- Holds the front panels of 19-inch equipment in a 3U bay; one rail stands at each side.
- EIA-310: hole columns 465.1 mm apart, at least 450.85 mm clear between rails, 44.45 mm per unit, holes stepped 15.875, 15.875 and 12.7 mm. The screws are M6.
- The bay's boards are 490 mm apart. Some are only 18 mm thick and take a rail on each face at the same height.
- Height available: 133.35 mm.
- A bay's equipment weighs up to 15.3 kg, so 75 N per rail, and hangs by its ears. It is changed often.
- Buyers fit the rails with a screwdriver.
- 3,600 a year, left and right together.

A steel angle does the job: one flange lies on the board and the other faces the panel's ears. It is 2 mm DC01, 133 mm long. The front flange is 18.8 mm wide, so a pair leaves 452.4 mm between them, 1.5 mm over the minimum for bending and coating errors.

Nine M6 holes stand 12.45 mm from the board, which gives the 465.1 mm spacing. Two millimetres of steel is only two turns of thread, so each hole is drawn into a collar and tapped 4 mm long. That spares the buyer cage nuts.

At 3,600 a year a turret press makes holes and collars with standard tools. A brake then bends the flange at 2 mm inside radius, and the rail is powder coated with its threads masked.

The side flange is 28 mm deep and has three 4.5 mm screw holes, at −52, −10 and +32 mm from the middle. Turned over, the same rail fits the other side, and screws from a thin board's two faces pass 20 mm apart.

The model, in OpenSCAD:

```openscad
// Rack rail. An angle along x: the tapped face on z = 0, the screwed flange on y = 0.

$fn = 96;

BAY = 490;
RACK_U = 44.45;
RACK_UNITS = 3;
RACK_STEP = 15.875;
RACK_COLUMNS = 465.1;
RACK_OPENING = 452.4;
RAIL_L = 133;
RAIL_T = 2;
RAIL_BEND = 2;
RAIL_THREAD = 6;
RAIL_FLANGE = 28;
COLLAR_H = 2;
RAIL_SCREWS = [-52, -10, 32];  // staggered when turned over
RAIL_SCREW_BACK = 19;
RAIL_SCREW_HOLE = 4.5;
RAIL_FACE = (BAY - RACK_OPENING) / 2;
RACK_HOLES = [for (u = [0 : RACK_UNITS - 1], k = [-1 : 1])
    [(u - (RACK_UNITS - 1) / 2) * RACK_U + k * RACK_STEP, (BAY - RACK_COLUMNS) / 2]];
eps = 0.01;

// Quarter arc of the bend, from the flange to the face
function bend(r) = [for (i = [0 : $fn / 4])
    let (a = 180 + i * 360 / $fn)
    [RAIL_T + RAIL_BEND + r * cos(a), RAIL_T + RAIL_BEND + r * sin(a)]];

function reversed(points) = [for (i = [len(points) - 1 : -1 : 0]) points[i]];

module rail() {
    rotate([90, 0, 90])
        linear_extrude(RAIL_L, center = true)
            polygon(concat(
                bend(RAIL_BEND + RAIL_T),
                [[RAIL_FACE, 0], [RAIL_FACE, RAIL_T]],
                reversed(bend(RAIL_BEND)),
                [[RAIL_T, RAIL_FLANGE], [0, RAIL_FLANGE]]
            ));
}

module collars() {
    for (p = RACK_HOLES)
        translate(p)
            cylinder(d = RAIL_THREAD + RAIL_T, h = RAIL_T + COLLAR_H);
}

module threads() {
    for (p = RACK_HOLES)
        translate([p[0], p[1], -eps])
            cylinder(d = RAIL_THREAD, h = RAIL_T + COLLAR_H + 2 * eps);
}

module screws() {
    for (x = RAIL_SCREWS)
        translate([x, -eps, RAIL_SCREW_BACK])
            rotate([-90, 0, 0])
                cylinder(d = RAIL_SCREW_HOLE, h = RAIL_T + 2 * eps);
}

difference() {
    union() {
        rail();
        collars();
    }
    threads();
    screws();
}
```
